We need the inner half of a toy robot's gearbox, 20,000 a year; one shape must serve left and right. Datum: midway between the axles on the inner face, x along, y up, z outward.

- Size 130 motor: can 20 mm, 15 over flats, 25 long, nose 6 mm. Axis (0, 12), front face at z −6, removable by hand with its 5.95 mm pinion.
- Axles, 4 mm: (±33, 0), each with a 6 mm collar whose inner face is at z 3.6.
- Steel gear pins, 1.5 mm: (±9.85, 13.74), (±18.51, 8.74), (±28.37, 10.42). This half alone places them. Their gears start at z 2, 3.6 and 5.2.
- Cover: meets at z 6, with 2.2 mm tapping screws at (0, 4.6) and (±40, 14.5).
- Chassis: a 4 × 12 mm rail on the inner face, with one M3 screw at the robot's front, at (31.5, 29.5) on the right gearbox and (−31.5, 29.5) on the left; from there the rail rises 3.9° to the rear. Two blocks behind the rail each have a 5.7 mm hexagonal recess, 4 deep, at (±18.5, 24), to be keyed.
- Tie strips below y 6, M3 at (±17.5, z −9).
- Deck: M3 screws from above at x ±10, z 6, 50 N down.

Dry, dusty classrooms.

Motor seat, pin seats, bearings and chassis mounts must hold their places to each other, so I put them in one ABS moulding, parted at the seam, with 1.5 mm walls round the gears. It is symmetrical about x = 0, so either side can use it.

The motor slides into a 15.5 mm deep socket. Five ribs guide the can with 0.03 mm of play on each side, and a 6.05 mm bore centres its nose and lets the pinion through. A 13 × 1.7 mm tongue underneath hooks two barbs 0.7 mm over the end cap; pressing its tab frees the motor.

The pins press into 1.48 mm seats. The axles run in 4.2 mm bores. Three screw bosses stand 3 mm above the seam as spigots, to find the cover.

For the chassis there is an eye on two legs over each shoulder, and two half-round pegs that pass under the rail, each 3.5 mm into its block. Two ledges carry the ties, each with a channel that stops the nut turning. Half-pockets at the seam trap the deck's nuts.

The part in FreeCAD (millimetres):

```python
"""Gearcase. The inner half, with the motor's socket, the chassis' ears and pegs, and a ledge for each tie strip."""

from math import acos, atan2, cos, degrees, hypot, radians, sin, sqrt, tan
import FreeCAD as App
import Part
from FreeCAD import Vector

PITCH = 10
DRAFT, BORE_DRAFT = 1, -0.55
M3_HOLE = 3.2
M3_LOOSE = 3.6
NUT_H = 2.4
STRIP_T = 4
SHORT_HOLES = 7
BLOCK_T = 10
TYRE_R = 26.5
WHEELBASE = 66
MODULE = 0.5
OUTPUT_MODULE = 0.6
PINION_TEETH = 10
WHEEL_TEETH = 30
OUTPUT_TEETH = 28
FAST_W = 1.2
THIRD_W = 2.2
GEAR_GAP = 0.4
END_PLAY = 0.15
FIRST_LAYER = 2
LAYERS = [FIRST_LAYER]
for width in (FAST_W, FAST_W, THIRD_W):
    LAYERS.append(LAYERS[-1] + width + GEAR_GAP)
PINS_Z = (-1, 0.8, 2.1)
PIN_PRESS_SEAT = 1.48
AXLE_BORE = 4.2
COLLAR_L = 1.2
LEAD_IN = 0.3
SEAT_LEAD_IN = 0.4
OUTPUT_Z = LAYERS[-1]
OUTPUT_HUB_IN = 3
MOTOR_D = 20
MOTOR_FLATS = 15
MOTOR_L = 25
CASE_WALL = 1.5
CASE_SEAM = 6
CASE_EDGE = 0.8
CASE_TOP, CASE_TOP_HALF, CASE_SHOULDER, CASE_ARCH_HALF, LOBE_R = 29, 18, 18, 8, 11
MOTOR_AT, MOTOR_Z = (0, 12), -6
SOCKET_L, SOCKET_WALL, PINION_HOLE, STOP_W, STOP_H = 15.5, 1.9, 7, 1.6, 1.5
SOCKET_PLAY, MOTOR_END_PLAY, GUIDE_RIB_R, GUIDE_RIB_L, GUIDE_PLAY = 0.15, 0.2, 0.65, 7.5, 0.03
SOCKET_RIBS = [(turn, MOTOR_D / 2, 0) for turn in (0, 180)] + [(turn, MOTOR_FLATS / 2, along) for turn, along in ((90, -4), (90, 4), (270, 0))]
NOSE_BOSS_D, NOSE_BORE, NOSE_BORE_L = 9.2, 6.05, 2  # centres the size 130 motor by its 6 mm nose
TONGUE_W, TONGUE_T, TONGUE_GAP, TAB_L = 13, 1.7, 0.3, 7
BARB_X, BARB_W, BARB_H, BARB_L, WINDOW = 4.6, 3, 0.7, 2.7, 3.2
TRAIN_ANGLES = (10, -30)  # motor to first gear, first to second
PIN_BOSS_D = 3.5
AXLE_BOSS_D = 7
PIN_PAD_D = 4
PIN_FLOOR = 1
EAR_AT, EAR_D, EAR_LEG, EAR_LEGS = (31.5, 29.5), 7.4, 1.7, 5.5
PEG_D, PEG_L, PEG_ROOT_D, PEG_LIP = 5.6, 3.5, 8, 0.15
CASE_SCREWS = [(0, 4.6), (-40, 14.5), (40, 14.5)]
PILOT_D = 1.7
SPIGOT_D = 4.6
SPIGOT_H = 3
SCREW_BOSS_D = 7
TRAP_W, TRAP_H, TRAP_DEPTH, TRAP_WALL, TRAP_ROOF = 5.7, 2.6, 3.4, 1.2, 2.8  # captive ISO 4032 M3 nuts under the deck
LEDGE_X, LEDGE_Y, LEDGE_ROOT, LEDGE_T, LEDGE_L = 17.5, 6, 9.8, 2.5, 13.5  # carries a tie strip, with a channel for an ISO 4032 M3 nut
BLOCK_Y = (SHORT_HOLES - 1) * PITCH / 2
RAIL_Y = BLOCK_Y + BLOCK_T / 2
CASE_Y = RAIL_Y + STRIP_T
BLOCK_TILT = 22
RAIL_FRONT_HOLE, RAIL_REAR_HOLE = 2, 9
BRIDGE_X = PITCH
Y = Vector(0, 1, 0)
Z = Vector(0, 0, 1)


def polar(length, angle):
    return Vector(length * cos(radians(angle)), length * sin(radians(angle)), 0)


def heading(v):
    return degrees(atan2(v.y, v.x))


def apex(a, from_a, b, from_b):
    """The point at these distances from a and b, on the left of the way from a to b."""
    base = (b - a).Length
    return a + polar(from_a, heading(b - a) + degrees(acos((from_a**2 + base**2 - from_b**2) / (2 * from_a * base))))


def both(shape):
    """The shape and its mirror image across the middle of the gearbox."""
    return [shape, shape.mirror(Vector(0, 0, 0), Vector(1, 0, 0))]


def placed(shape, at, turn):
    """The shape turned about the Z axis, then moved to a point."""
    return shape.transformed(App.Placement(Vector(at[0], at[1], 0), App.Rotation(Z, turn)).toMatrix())


def drawn_in(length, draft=DRAFT):
    """How far a drafted wall comes in over this length."""
    return length * tan(radians(draft))


def loft(start, end):
    return Part.makeLoft([start, end], True, True)


def inset_corners(corners, amount):
    """The corners of a counterclockwise polygon with each side moved inward."""
    moved = []
    for before, at, after in zip(corners[-1:] + corners[:-1], corners, corners[1:] + corners[:1]):
        way_in, way_out = (at - before).normalize(), (after - at).normalize()
        moved.append(at + (way_out - way_in) * (amount / way_in.cross(way_out).z))
    return moved


def prism(points, z0, z1, draft=DRAFT):
    """A counterclockwise polygon at z0, narrowing toward z1, or widening if the draft is negative."""
    corners = [Vector(x, y, 0) for x, y in points]
    wires = []
    for outline, z in ((corners, z0), (inset_corners(corners, drawn_in(abs(z1 - z0), draft)), z1)):
        outline = [p + Z * z for p in outline]
        wires.append(Part.makePolygon(outline + outline[:1]))
    return loft(*wires)


def block(x0, x1, y0, y1, z0, z1, draft=DRAFT):
    """A drafted block, with its full size at z0."""
    return prism([(x0, y0), (x1, y0), (x1, y1), (x0, y1)], z0, z1, draft)


def post(at, d, z0, z1, draft=DRAFT):
    """A round boss, or cored hole, d across at z0 and narrowing toward z1, or widening if the draft is negative."""
    length, base = abs(z1 - z0), Vector(at[0], at[1], min(z0, z1))
    if draft == 0:
        return Part.makeCylinder(d / 2, length, base)
    low, high = d / 2, d / 2 - drawn_in(length, draft)
    if z1 < z0:
        low, high = high, low
    return Part.makeCone(low, high, length, base)


def lead_in(at, d, z, way, size=SEAT_LEAD_IN):
    """A 45 degree mouth at height z, on a hole d across that runs from there up (way 1) or down (way -1)."""
    return post(at, d + 2 * size, z, z + way * (size + 0.1), 45)


def edges_at(shape, z):
    return [e for e in shape.Edges if abs(e.CenterOfMass.z - z) < 0.01]


FRONT_LEG, FRONT_UP = polar(1, BLOCK_TILT), polar(1, BLOCK_TILT + 90)
RAIL_FRONT = Vector(-EAR_AT[0], TYRE_R + EAR_AT[1], 0)
FRONT_CORNER = RAIL_FRONT - FRONT_UP * PITCH
FRONT_PEG = FRONT_CORNER + FRONT_LEG * PITCH
REAR_PEG = Vector(-FRONT_PEG.x, FRONT_PEG.y, 0)
RAIL_REAR = apex(RAIL_FRONT, (RAIL_REAR_HOLE - RAIL_FRONT_HOLE) * PITCH, REAR_PEG, hypot(PITCH, 2 * PITCH))
RAIL_WAY = RAIL_REAR - RAIL_FRONT
COLLAR_TOP = OUTPUT_Z - OUTPUT_HUB_IN
CENTRES, OUTPUT_CENTRES = MODULE * (PINION_TEETH + WHEEL_TEETH) / 2, OUTPUT_MODULE * (PINION_TEETH + OUTPUT_TEETH) / 2
AXLE_AT = Vector(WHEELBASE / 2, 0, 0)
PINS_AT = [Vector(MOTOR_AT[0], MOTOR_AT[1], 0) + polar(CENTRES, TRAIN_ANGLES[0])]
PINS_AT.append(PINS_AT[0] + polar(CENTRES, TRAIN_ANGLES[1]))
PINS_AT.append(apex(PINS_AT[1], CENTRES, AXLE_AT, OUTPUT_CENTRES))
TRAP_Y = CASE_TOP - TRAP_ROOF
PEG_AT = (REAR_PEG.x, REAR_PEG.y - TYRE_R)
MOTOR_UNDERSIDE, STOP_Z, BARB_Z = MOTOR_AT[1] - MOTOR_FLATS / 2, MOTOR_Z + MOTOR_END_PLAY, MOTOR_Z - MOTOR_L


def case_outline(z, inset=0):
    """The arched outline: a lobe round each axle, square ends, sloping shoulders and a flat top."""
    end = AXLE_AT.x + LOBE_R
    foot = degrees(acos(LOBE_R / (AXLE_AT.x - CASE_ARCH_HALF)))
    slope = degrees(atan2(end - CASE_TOP_HALF, CASE_TOP - CASE_SHOULDER))
    arch_r, shoulder_r, top_r = 12, 3, 8
    half = []
    for x, y, radius, start, stop in (
        (CASE_ARCH_HALF - arch_r * tan(radians(90 - foot) / 2), -arch_r, arch_r + inset, 90, foot),
        (AXLE_AT.x, 0, LOBE_R - inset, 180 + foot, 360),
        (end - shoulder_r, CASE_SHOULDER - shoulder_r * tan(radians(slope) / 2), shoulder_r - inset, 0, slope),
        (CASE_TOP_HALF - top_r * tan(radians(90 - slope) / 2), CASE_TOP - top_r, top_r - inset, slope, 90),
    ):
        half.append([Vector(x, y, z) + polar(radius, angle) for angle in (start, (start + stop) / 2, stop)])
    arcs = half + [[Vector(-p.x, p.y, p.z) for p in reversed(arc)] for arc in reversed(half)]
    edges = []
    for arc, after in zip(arcs, arcs[1:] + arcs[:1]):
        edges.append(Part.Arc(*arc).toShape())
        edges.append(Part.LineSegment(arc[-1], after[0]).toShape())
    return Part.Wire(edges)


def motor_outline(z, grow=0):
    """The section of a size 130 can."""
    x, y = MOTOR_AT
    r, h = MOTOR_D / 2 + grow, MOTOR_FLATS / 2 + grow
    w = sqrt(r**2 - h**2)
    a, b, c, d = (Vector(x + i * w, y + j * h, z) for i, j in ((1, -1), (1, 1), (-1, 1), (-1, -1)))
    return Part.Wire([
        Part.Arc(a, Vector(x + r, y, z), b).toShape(),
        Part.LineSegment(b, c).toShape(),
        Part.Arc(c, Vector(x - r, y, z), d).toShape(),
        Part.LineSegment(d, a).toShape(),
    ])


def shell_half(face):
    """What case and cover share: the tray from the seam to their face, and half of each nut trap."""
    way = 1 if face > CASE_SEAM else -1
    depth, floor = abs(face - CASE_SEAM), face - way * CASE_WALL
    part = loft(case_outline(CASE_SEAM), case_outline(face, drawn_in(depth)))
    part = part.makeFillet(CASE_EDGE, edges_at(part, face))
    part = part.cut(loft(case_outline(CASE_SEAM, CASE_WALL), case_outline(floor, CASE_WALL + drawn_in(depth - CASE_WALL))))
    part = part.makeFillet(CASE_WALL / 4, edges_at(part, floor))
    half = TRAP_W / 2 + TRAP_WALL
    part = part.fuse(both(block(BRIDGE_X - half, BRIDGE_X + half, TRAP_Y - TRAP_H - TRAP_WALL, CASE_TOP - 1, floor, CASE_SEAM)))
    part = part.cut(both(block(BRIDGE_X - TRAP_W / 2, BRIDGE_X + TRAP_W / 2, TRAP_Y - TRAP_H, TRAP_Y, CASE_SEAM, floor, DRAFT / 2)))
    part = part.fuse(both(block(
        BRIDGE_X - TRAP_WALL / 2, BRIDGE_X + TRAP_WALL / 2,
        TRAP_Y - TRAP_H - TRAP_WALL / 2, TRAP_Y + TRAP_WALL / 2,
        floor, CASE_SEAM + way * TRAP_DEPTH,
    )))
    return part.cut(trap_screw_ways()).removeSplitter()


def trap_screw_ways():
    """The deck's screws come down in the seam, half in the case and half in the cover."""
    return [Part.makeCylinder(M3_LOOSE / 2, 8, Vector(end * BRIDGE_X, TRAP_Y - 0.5 - 4, CASE_SEAM), Y) for end in (-1, 1)]


def barb_windows():
    """The room from each of the tongue's barbs up through the floor, by which the mould reaches the barb."""
    low = MOTOR_UNDERSIDE - TONGUE_GAP
    return both(block(BARB_X - WINDOW / 2, BARB_X + WINDOW / 2, low, low + WINDOW, BARB_Z, CASE_WALL, -DRAFT / 2))


def tongue():
    """It carries on the socket's floor. Its barbs are drawn back to the socket, and the windows cut them to length."""
    top, barb_top, ease = MOTOR_UNDERSIDE - TONGUE_GAP, MOTOR_UNDERSIDE + BARB_H, tan(radians(DRAFT / 2))
    reach = 1 - SOCKET_L - BARB_Z
    half, high = BARB_W / 2 + reach * ease, barb_top + reach * ease
    barb = block(BARB_X - half, BARB_X + half, high - BARB_H - TONGUE_T, high, BARB_Z + reach, BARB_Z - BARB_L, DRAFT / 2)
    ramp = Part.Face(Part.makePolygon([
        Vector(0, barb_top + 0.1, BARB_Z - 0.3),
        Vector(0, top - 0.3, BARB_Z - BARB_L - 0.1),
        Vector(0, barb_top + 0.1, BARB_Z - BARB_L - 0.1),
        Vector(0, barb_top + 0.1, BARB_Z - 0.3),
    ]))
    barb = barb.cut(ramp.extrude(Vector(MOTOR_D, 0, 0)))
    strip = block(
        -TONGUE_W / 2, TONGUE_W / 2,
        top - TONGUE_T - SOCKET_L * ease, top + SOCKET_L * ease,
        0, BARB_Z - TAB_L, DRAFT / 2,
    )
    return strip.fuse(both(barb))


def ears():
    """An eye on two legs over each shoulder of the case."""
    x, y = EAR_AT
    legs = []
    for leg in (-1, 1):
        middle = x + leg * EAR_LEGS / 2
        legs.append(block(middle - EAR_LEG / 2, middle + EAR_LEG / 2, y - PITCH, y, CASE_SEAM, 0))
    ear = post(EAR_AT, EAR_D, CASE_SEAM, 0).fuse(legs)
    ear = ear.cut(Part.Face(case_outline(0, CASE_WALL / 2)).extrude(Z * CASE_SEAM))
    ear = ear.cut([post(EAR_AT, M3_HOLE, 0, CASE_SEAM, BORE_DRAFT), lead_in(EAR_AT, M3_HOLE, CASE_SEAM, -1, LEAD_IN)])
    return both(ear)


def pegs():
    """Half round, with a flat that lies along the rail's lower edge."""
    end = -STRIP_T - PEG_L
    peg = post(PEG_AT, PEG_D, -STRIP_T, end, -BORE_DRAFT)
    peg = peg.makeChamfer(SEAT_LEAD_IN, edges_at(peg, end))
    peg = peg.fuse(post(PEG_AT, PEG_ROOT_D, 0, -STRIP_T))
    above = block(-PEG_ROOT_D, PEG_ROOT_D, 0, PEG_ROOT_D, 0, end, BORE_DRAFT)
    peg = peg.cut(placed(above, (PEG_AT[0], PEG_AT[1] + PEG_LIP), -heading(RAIL_WAY)))
    return both(peg)


def spigots():
    """The screw bosses, whose chamfered ends find the cover before the pins do."""
    bosses = []
    for at in CASE_SCREWS:
        boss = post(at, SPIGOT_D, CASE_WALL, CASE_SEAM + SPIGOT_H, -BORE_DRAFT)
        bosses.append(boss.makeChamfer(SEAT_LEAD_IN, edges_at(boss, CASE_SEAM + SPIGOT_H)))
    return bosses


part = shell_half(0)
part = part.fuse(loft(motor_outline(0, SOCKET_WALL), motor_outline(-SOCKET_L, SOCKET_WALL - drawn_in(SOCKET_L, 0.7 * DRAFT))))
part = part.cut(loft(motor_outline(0, SOCKET_PLAY), motor_outline(-SOCKET_L, SOCKET_PLAY + drawn_in(SOCKET_L, 0.6 * DRAFT))))
mouth = min(part.Faces, key=lambda f: f.CenterOfMass.z)
part = part.makeChamfer(LEAD_IN, [e for w in mouth.Wires if not w.isSame(mouth.OuterWire) for e in w.Edges])

# five ribs stop the motor and go on to guide its can, which slides in between them
guide_x, guide_end = GUIDE_RIB_R + GUIDE_PLAY, STOP_Z - GUIDE_RIB_L
rib = [
    block(-STOP_H, SOCKET_WALL / 2, -STOP_W / 2, STOP_W / 2, 0, STOP_Z),
    Part.makeCylinder(GUIDE_RIB_R, GUIDE_RIB_L, Vector(guide_x, 0, guide_end)),
    Part.makeCone(0.2, GUIDE_RIB_R, 1.5, Vector(guide_x, 0, guide_end - 1.5)),
]
ribs = [placed(placed(piece, (reach, along), 0), MOTOR_AT, turn) for turn, reach, along in SOCKET_RIBS for piece in rib]
part = part.fuse(ribs + [post(MOTOR_AT, NOSE_BOSS_D, 0, STOP_Z)])
part = part.fuse(tongue())
part = part.cut(barb_windows())

near, far = LEDGE_X - TRAP_W / 2, LEDGE_X + TRAP_W / 2
seat, rim = LEDGE_Y + LEDGE_T, LEDGE_Y + LEDGE_T + NUT_H
ledge = prism([
    (LEDGE_ROOT, LEDGE_Y), (far + CASE_WALL, LEDGE_Y), (far + CASE_WALL, rim), (far, rim), (far, seat),
    (near, seat), (near, rim), (near - CASE_WALL, rim), (near - CASE_WALL, seat), (LEDGE_ROOT, seat),
], 0, -LEDGE_L, DRAFT / 2)
hole_z, hole_l = BLOCK_Y - CASE_Y, LEDGE_Y + 2 * LEDGE_T
slot = Part.Face(Part.makePolygon([Vector(LEDGE_X + x, 0, hole_z + z) for x, z in (
    (-M3_HOLE / 2, 0), (-M3_LOOSE / 2, -LEDGE_L / 2), (M3_LOOSE / 2, -LEDGE_L / 2), (M3_HOLE / 2, 0), (-M3_HOLE / 2, 0),
)]))
ledge = ledge.cut([Part.makeCylinder(M3_HOLE / 2, hole_l, Vector(LEDGE_X, 0, hole_z), Y), slot.extrude(Y * hole_l)])
part = part.fuse(both(ledge))
part = part.fuse(ears())
part = part.fuse(pegs())

bosses = both(post(PINS_AT[0], PIN_PAD_D, 0, PINS_Z[0] - PIN_FLOOR))
holes = []
for at, layer, pin_z in zip(PINS_AT, LAYERS, PINS_Z):
    bosses += both(post(at, PIN_BOSS_D, CASE_WALL, layer - END_PLAY, DRAFT / 2))
    holes += both(post(at, PIN_PRESS_SEAT, pin_z, layer - END_PLAY, 0))
    holes += both(lead_in(at, PIN_PRESS_SEAT, layer - END_PLAY, -1, LEAD_IN))
top = COLLAR_TOP - COLLAR_L - END_PLAY
bosses += both(post(AXLE_AT, AXLE_BOSS_D, CASE_WALL, top))
holes += both(post(AXLE_AT, AXLE_BORE, 0, top, BORE_DRAFT))
holes += both(lead_in(AXLE_AT, AXLE_BORE, top, -1, LEAD_IN))
bosses += spigots()
for at, toward in zip(CASE_SCREWS, (270, 180, 0)):  # ties each screw boss to the wall beside it
    half = (SPIGOT_D - 0.4) / 2
    bosses.append(placed(block(0, SCREW_BOSS_D / 2 - 0.1, -half, half, CASE_WALL, CASE_SEAM), at, toward))
for at in CASE_SCREWS:
    holes.append(post(at, PILOT_D, CASE_WALL, CASE_SEAM + SPIGOT_H, BORE_DRAFT))
    holes.append(lead_in(at, PILOT_D, CASE_SEAM + SPIGOT_H, -1))
holes.append(post(MOTOR_AT, PINION_HOLE, CASE_WALL, STOP_Z + NOSE_BORE_L, 3 * DRAFT))
holes.append(post(MOTOR_AT, NOSE_BORE, STOP_Z, STOP_Z + NOSE_BORE_L, 0))
holes.append(lead_in(MOTOR_AT, NOSE_BORE, STOP_Z, 1, LEAD_IN))
part = part.fuse(bosses).cut(holes)

result = part.removeSplitter()
Part.show(result)
```
